On each phase of a 480 V outdoor cabinet, two of these parts, six in all and 2,400 a year, take 1,200 A from a cable lug sideways to a current transformer's bar, one above and, mirrored, one below. From the phase's centreline and the bus's mid-height: the lug's four M12 bolts stand 22.2 mm each side at 106 and 150.45 mm; the bar, ending at 152.5 mm, fits 102 mm to the left on press-in M12 studs with 12.9 mm ribs at 87.3 and 131.75 mm, under 30 mm washers; an insulating rail crosses behind, with M8 screws at 199 mm, 114 mm left and 22 mm right, entering 9 mm; and the meter needs an M5 terminal. Phases are 228 mm apart and need 50 mm of surface between them, and a fault pushes each part sideways with 3 kN.

Lug and transformer stand side by side, so the current has to cross a wide plate. A plain rectangle of 10 mm copper does it, sawn from bar, drilled and tapped in a jig, and tinned for its bolted joints. Every hole goes right through, so the same piece turned over serves the lower end.

- **Width:** 176 mm, from 136 mm left to 40 mm right. At 228 mm pitch that leaves 52 mm between phases.
- **Height:** 140 mm, from 70 to 210 mm. The lower edge is just past the first stud's washer, which reaches down to 72.3 mm; the upper is 11 mm past the rail screws. The current crosses 1,400 mm², or 0.9 A/mm².
- **Rail screws:** tapped into the copper, with no nuts. A 3 kN push at the pad's middle, 59 mm from their line, puts √(1.5² + (3 × 59 / 136)²) = 2.0 kN on each.
- **Meter terminal:** 170 mm up, 17.5 mm beyond the transformer's bar, so it stays in reach.

The part in build123d (millimetres):

```python
"""Phase pad. Drawn for the line end; the load end's is turned over."""

from build123d import *

PAD_T, PAD_FROM, PAD_TO, PAD_REACH, NEUTRAL_W = 10, 70, 210, 136, 80
NEMA_PITCH = 44.45
NEMA_HOLE = 14.3
CT_X, CT_STUD = -102, 87.3  # beside the lugs, with room for a bar 76 wide and a body 150 wide and 105 long
CT_STUDS = [(CT_X, CT_STUD), (CT_X, CT_STUD + NEMA_PITCH)]
KNURL_HOLE = 12.5
VOLT_TAP = (CT_X, 170)
VOLT_M = 5
RAIL_AT = 199
RAIL_M = 8
PAD_MOUNTS = [(-114, RAIL_AT), (22, RAIL_AT)]
LUG_AT = 106
LUG = dict(width=124, toe=57, heel=15, end=51, tang=12, height=74, ports=4, port=27, port_z=40, port_pitch=30, screw=20, screw_l=40,
           hole=NEMA_HOLE, bolts=[(s * NEMA_PITCH / 2, y) for y in (0, -NEMA_PITCH) for s in (-1, 1)])
LUG_HOLES = [(x, LUG_AT - y) for x, y in LUG["bolts"]]


def block(x, y, z):
    """A box between two limits on each axis."""
    low, high = Vector(*map(min, (x, y, z))), Vector(*map(max, (x, y, z)))
    return Pos(low) * Solid.make_box(*(high - low))


with BuildPart() as pad:
    add(block((-PAD_REACH, NEUTRAL_W / 2), (PAD_FROM, PAD_TO), (-PAD_T, 0)))
    for points, d in ((LUG_HOLES, NEMA_HOLE), (CT_STUDS, KNURL_HOLE), (PAD_MOUNTS, RAIL_M), ([VOLT_TAP], VOLT_M)):
        with Locations(*points):
            Hole(d / 2)

result = pad.part
```
